- Closes the underside of a desktop machine whose circuit board, drivers and one motor hang above. It carries none of them.
- Datum: left side plate's inner face, and front of the front rail. The side plates are 438 apart.
- Rails: 20 wide, at 0 to 20 and 357 to 377 from the front. Each has a 6 mm nut slot along its middle.
- Feet: 18 in diameter, 10 high, at 13 and 425 from the left, on both rails' middles. They stay on when the panel comes off.
- Heat: two drivers at 188 to 306 from the left, with a gap between them from 188 to 242 from the front; a motor at 387 to 438 from the left, 88 to 145 from the front.
- The motor hangs 1.8 above the rails' underside.
- No finger may reach inside.
- 300 a year.

The panel has to cover, ventilate and come off alone. A flat sheet does this, so it is laser cut from 2 mm steel and powder coated, with no bend.

It spans 357 mm between its screw lines. At 2 mm it sags about 0.25 mm under its own weight. At 1 mm it would sag four times as much and rattle in a van.

Each corner is notched 11 mm from the foot's centre, which leaves 2 mm round the foot, so six M3 screws release the panel while the machine still has its feet. The sides stand 0.5 mm clear of the plates.

Nine slots lie below the gap between the drivers, and four beside the motor. Each is 4 mm wide and 28 mm long: air passes, a finger does not.

The model, in FreeCAD:

```python
"""Bottom panel. Comes off by its own screws, past the feet.

x runs from the left side plate's outer face, 3 mm left of the brief's datum; y from the front of the front rail.
"""

import math

import FreeCAD as App
import Part
from FreeCAD import Vector

PLATE = 3
SHEET = 2
CLEAR = {2: 2.4, 3: 3.4, 4: 4.5, 5: 5.5}
DEPTH = 377
SPAN = 438  # between the side plates
RIGHT_X = PLATE + SPAN
PROFILE = 20
RAIL_YS = (PROFILE / 2, DEPTH - PROFILE / 2)
FEET = [(x, y) for x in (16, 428) for y in RAIL_YS]
FOOT_D = 18
PANEL_SCREWS = [(PLATE + SPAN / 2 + k * 170, y) for k in (-1, 0, 1) for y in RAIL_YS]


def holes(places, d):
    return [Part.makeCylinder(d / 2, SHEET, Vector(x, y, 0)) for x, y in places]


def slots(places, d, travel):
    """Slots along y, travel long between the centres of their ends."""
    r, h = d / 2, travel / 2
    cutters = []
    for x, y in places:
        a, b = Vector(x + r, y - h, 0), Vector(x + r, y + h, 0)
        c, e = Vector(x - r, y + h, 0), Vector(x - r, y - h, 0)
        wire = Part.Wire([
            Part.LineSegment(a, b).toShape(),
            Part.Arc(b, Vector(x, y + h + r, 0), c).toShape(),
            Part.LineSegment(c, e).toShape(),
            Part.Arc(e, Vector(x, y - h - r, 0), a).toShape(),
        ])
        cutters.append(Part.Face(wire).extrude(Vector(0, 0, SHEET)))
    return cutters


def outline(*corners):
    """A polygon of corners (u, v, radius), rounded."""
    points = [Vector(u, v, 0) for u, v, r in corners]
    arcs = []
    for i, p in enumerate(points):
        r = corners[i][2]
        back = (points[i - 1] - p).normalize()
        ahead = (points[(i + 1) % len(points)] - p).normalize()
        half = back.getAngle(ahead) / 2
        t = r / math.tan(half)
        middle = p + (back + ahead).normalize() * (r / math.sin(half) - r)
        arcs.append((p + back * t, middle, p + ahead * t))
    edges = []
    for i, (start, middle, end) in enumerate(arcs):
        edges.append(Part.Arc(start, middle, end).toShape())
        edges.append(Part.LineSegment(end, arcs[(i + 1) % len(arcs)][0]).toShape())
    return Part.Face(Part.Wire(edges))


(x0, y0), (x1, y1), notch = FEET[0], FEET[-1], FOOT_D / 2 + 2
left, right, near, far = PLATE + 0.5, RIGHT_X - 0.5, 3, DEPTH - 3
part = outline(
    (x0 + notch, near, 3), (x1 - notch, near, 3), (x1 - notch, y0 + notch, 6), (right, y0 + notch, 3), (right, y1 - notch, 3), (x1 - notch, y1 - notch, 6),
    (x1 - notch, far, 3), (x0 + notch, far, 3), (x0 + notch, y1 - notch, 6), (left, y1 - notch, 3), (left, y0 + notch, 3), (x0 + notch, y0 + notch, 6),
).extrude(Vector(0, 0, SHEET))
part = part.cut(
    holes(PANEL_SCREWS, CLEAR[3])
    + slots([(200 + 12 * k, 205) for k in range(9)] + [(340 + 12 * k, 120) for k in range(4)], 4, 24)
)

result = part
Part.show(result)
```
